This part hangs a robot's wheel drive on the edge of its chassis. Taking the axle as origin, x along the chassis and y up, the drive is 96 mm across, with a 51.96 mm pilot 2 mm high and six M4 threads on a 76 mm circle, the first on the x axis. The chassis offers a flat upright face in the same plane as the drive's mounting face, from x = 46 to 94 and y = -42 to -17, with M6 threads at (58, -29.5) and (82, -29.5) and 4 mm dowels at (52, -22.5) and (88, -22.5). The wheel's back turns 10 mm outside that plane, and its middle lies 29 mm outside. One wheel may carry half the robot and its payload, 211 N, and 22 N m of drive torque. The axle's height must repeat after a repair. Indoors; 120 a year.

Both mounting faces lie in one plane, so a flat plate does the job: 6 mm S235, cut by laser and zinc plated. With the M4 button heads, 2.2 mm high, it leaves 1.8 mm to the wheel. A 96 mm disc covers the drive's face and runs into an arm that ends at x = 94.

The wheel's load stands 26 mm outside the plate's middle and twists the arm with 5.5 N m. Beside the first M6 hole 44 mm of width remain, so the shear is 3 × 5,500 / (44 × 6²) = 10 MPa. In the plate's own plane the drive torque and the wheel's load, 58 mm from that hole, add up to 22 + 0.211 × 58 = 34 N m and bend the arm with 6 × 34,000 / (6 × 44²) = 18 MPa. The tyre also pushes along the floor, at most with about its load of 211 N, which bends the arm out of that plane with another 5.5 N m, or 6 × 5,500 / (44 × 6²) = 21 MPa. Together that makes √((18 + 21)² + 3 × 10²) = 43 MPa, and S235 yields at 235 MPa.

The M6 clearance holes alone would let the plate shift 0.3 mm either way, so dowels place it. One hole is reamed to 4.02 mm. The other is a slot 4.04 mm wide with 0.5 mm of travel each way along the line of the two, so it fixes the angle without fighting the spacing. Both are made after plating, as the zinc would use up most of the play, in a jig centred in the 52.3 mm pilot hole: the hole is drilled and reamed, the slot milled. In the pilot hole the drive itself can still settle by 0.17 mm either way if it is unbolted from the plate, so two fittings may differ by 0.34 mm. Each time, the first included, the drive must therefore be pushed up until its pilot touches the top of the hole, before the M4 screws are tightened; their holes leave 0.25 mm for this.

The part in CadQuery (millimetres):

```python
"""Wheel plate."""

import cadquery as cq

CLEAR = {4: 4.5, 6: 6.6}
LARGE = dict(d=96, pilot=52, bolt=4, bolts=6, bolt_circle=76, first_bolt=0)
PLATE_T = 6
CHASSIS_Z = 15
CHASSIS_T = 25
WHEEL_X = -142
WHEEL_D = 114
WHEEL_BOLTS_X = (-84, -60)
WHEEL_PLATE_END = -48
WHEEL_DOWEL, WHEEL_DOWELS_X, WHEEL_DOWEL_Z, DOWEL_FIT = (4, 16), (-90, -54), 34.5, 0.02  # two dowels set each axle's height; tight in the chassis, sliding in the plate
DOWEL_SLOT = (4.04, 0.5)  # the second one lies in a slot along the line of the two: its width, and its travel to each side


def wheel_bolt_points():
    """Seen along the axle, which is the origin; x is the robot's x, y is up."""
    low = CHASSIS_Z + CHASSIS_T / 2 - WHEEL_D / 2
    return [(x - WHEEL_X, low) for x in WHEEL_BOLTS_X]


def wheel_plate_dowels():
    """The reamed hole's centre, and the slot's."""
    return [(x - WHEEL_X, WHEEL_DOWEL_Z - WHEEL_D / 2) for x in WHEEL_DOWELS_X]


def wheel_plate_blank():
    end, low = WHEEL_PLATE_END - WHEEL_X, CHASSIS_Z + 3 - WHEEL_D / 2
    arm = (
        cq.Workplane("XY")
        .polyline([(0, low), (end, low), (end, low + 22), (28, 36), (0, 0)])
        .close()
        .extrude(PLATE_T)
        .edges("|Z")
        .edges(">X")
        .fillet(4)
    )
    return cq.Workplane("XY").circle(LARGE["d"] / 2).extrude(PLATE_T).union(arm)


reamed, slotted = wheel_plate_dowels()
slot_d, slot_travel = DOWEL_SLOT

result = (
    wheel_plate_blank()
    .faces(">Z")
    .workplane(origin=(0, 0, PLATE_T))
    .tag("top")
    .hole(LARGE["pilot"] + 0.3)
    .workplaneFromTagged("top")
    .polarArray(LARGE["bolt_circle"] / 2, LARGE["first_bolt"], 360, LARGE["bolts"])
    .hole(CLEAR[LARGE["bolt"]])
    .workplaneFromTagged("top")
    .pushPoints(wheel_bolt_points())
    .hole(CLEAR[6])
    .workplaneFromTagged("top")
    .pushPoints([reamed])
    .hole(WHEEL_DOWEL[0] + DOWEL_FIT)
    .workplaneFromTagged("top")
    .pushPoints([slotted])
    .slot2D(2 * slot_travel + slot_d, slot_d)
    .cutBlind(-PLATE_T)
)
```
